Beside a cassette of silicon wafers, a polished guard is screwed to a flange of 1.5 mm stainless sheet and has to come off for hinge repairs, again and again. The flange is too thin to hold a thread, and nobody can reach behind it with a spanner. Give the screws something to bite in.

Take the first screw hole as datum. The second is 99 mm along. The holes are 2.9 mm, for stainless M2.5 × 6 button-head screws, and the guard is 1.5 mm thick too. The flange runs on 5 mm past each hole. Above the holes, its flat inner face ends 3 mm away, where the bend begins; below them it runs 5 mm to the free edge. The load is the guard's own weight and knocks from handling. Quantity: 600 a year.

One bar for both screws keeps their pitch right and can't turn, which two loose nuts would. It is 304, to weld to the stainless flange without a corrosion problem. Stainless screws can gall and seize in it, so their threads get a smear of clean-room PFPE grease each time the guard goes on. Common anti-seize pastes hold copper or nickel, which could contaminate the wafers. The blank is laser-cut, then drilled and tapped in a jig.

The screws pass 3 mm of sheet and have 3 mm left, so the bar is 3 mm thick. That gives 6.7 turns of M2.5 thread, where the flange alone would give 3.3, and the tips end flush.

The bar is 6 mm wide, centred on the holes. Any wider and its upper edge would ride on the bend's radius and hold it off the flange. At 107 mm long it stops 1 mm short of the flange at each end, which leaves an edge to weld on. The corners have a 1 mm radius.

The part in build123d (millimetres):

```python
"""Nut bar. Takes the guard's screws, behind the flange.

The origin lies midway between the two holes, 49.5 from the first; Z = 0 is the face that lies on the flange.
"""

from build123d import *

guard_screw_pitch = 99
nut_bar_end, nut_bar_w, nut_bar_t, nut_bar_r = 4, 6, 3, 1
switch_pitch = 9.5


def oblong(u, v, long, wide, radius):
    """The corners of a rounded rectangle about (u, v)."""
    return [(u + i * long / 2, v + k * wide / 2, radius) for i, k in ((-1, -1), (1, -1), (1, 1), (-1, 1))]


nut_bar_outline, switch_bar_outline = (oblong(0, 0, apart + 2 * nut_bar_end, nut_bar_w, nut_bar_r) for apart in (guard_screw_pitch, switch_pitch))


def outline(plane, corners):
    """A sketch on the plane through the corners, rounded where they name a radius."""
    with BuildSketch(plane) as sketch:
        Polygon(*[c[:2] for c in corners], align=None)
        for u, v, radius in (c for c in corners if len(c) == 3):
            fillet(sketch.vertices().sort_by_distance((u, v, 0))[0], radius)
    return sketch.sketch


with BuildPart() as bar:
    extrude(outline(Plane.XY, nut_bar_outline), nut_bar_t, dir=(0, 0, 1))
    with GridLocations(guard_screw_pitch, 0, 2, 1):
        Hole(2.5 / 2)

result = bar.part
```
